- Closes the outside of the tilt motor's housing on a drone's camera gimbal.
- Datum: the tilt axis where it meets the housing's flat outer face.
- Housing outline to match: 8.2 mm half height, with 7.9 mm corner radii to a front 8.2 mm ahead of the axis; from 3 mm behind the axis it tapers to 4.4 mm half height at 11.2 mm behind. The taper's corners have radii of 3 mm where it starts and 1.5 mm where it ends.
- The motor's fixed base, 13.6 mm across, is flush with that face. In its middle, within 6 mm diameter, the shaft and a bearing turn only 0.1 mm below the face. Nothing may touch them.
- It rides on a balanced, motor-driven yoke, so it should be light. It bears no load beyond handling.
- Visible from the side; the yoke is black.
- 500,000 a year, used dry at 0 to 40 °C.

With no load to bear, this can be a plain moulded plate in black PC-ABS, 1.5 mm thick and about 0.4 g. It is glued to the housing's flat face, since screws would need bosses where the motor sits.

The turning shaft and bearing decide the hidden side. Only 0.1 mm separates them from the face, and a film of glue or a slight bow would use that up. A round recess, 7 mm across and 0.4 mm deep, brings the gap to 0.5 mm and still leaves 1.1 mm of plastic behind it. It is wider than the 6 mm that turns, and its edge is sloped so that it leaves the mould.

The outline follows the housing exactly. A 0.4 mm chamfer round the outer edge takes off the sharp corner.

The model, in CadQuery:

```python
"""Tilt cover.

The brief's datum lies at x = 16.4, y = -55.5, z = 4. x points out of the housing, and -y to its round front.
"""

import math
import cadquery as cq

SHUT_OFF = 3  # the draft of the recess's edge, in degrees
TILT_Y = -55.5
GIMBAL_Z = 4
HOUSING_D = 16.4
ARM_HALF = 5
YOKE_LEFT = (13.4, 16.4)
COVER_ENDS = (-19.4, 17.9)
TILT_RELIEF = (7, 0.4)  # the recess in the cover behind the tilt motor's shaft and bearing


def tan(degrees):
    return math.tan(math.radians(degrees))


YOKE_KNEE = -44


def side_housing(d, x0, x1):
    """A side housing from x0 to x1: round in front, tapering to the yoke's knee."""
    r = d / 2
    return (
        cq.Workplane("YZ")
        .workplane(offset=x0)
        .polyline([
            (TILT_Y - r, GIMBAL_Z - r),
            (TILT_Y + 3, GIMBAL_Z - r),
            (YOKE_KNEE - 0.3, GIMBAL_Z - ARM_HALF + 0.6),
            (YOKE_KNEE - 0.3, GIMBAL_Z + ARM_HALF - 0.6),
            (TILT_Y + 3, GIMBAL_Z + r),
            (TILT_Y - r, GIMBAL_Z + r),
        ])
        .close()
        .extrude(x1 - x0)
        .edges("|X").edges(">>Y[1]").fillet(3)
        .edges("|X").edges(">Y").fillet(1.5)
        .edges("|X").edges("<Y").fillet(r - 0.3)
    )


cover = side_housing(HOUSING_D, YOKE_LEFT[1], COVER_ENDS[1]).faces(">X").edges().chamfer(0.4)

relief_d, relief_depth = TILT_RELIEF
relief = cq.Solid.makeCone(
    relief_d / 2,
    relief_d / 2 - relief_depth * tan(SHUT_OFF),
    relief_depth,
    pnt=cq.Vector(YOKE_LEFT[1], TILT_Y, GIMBAL_Z),
    dir=cq.Vector(1, 0, 0),
)

result = cover.cut(cq.Workplane(obj=relief))
```
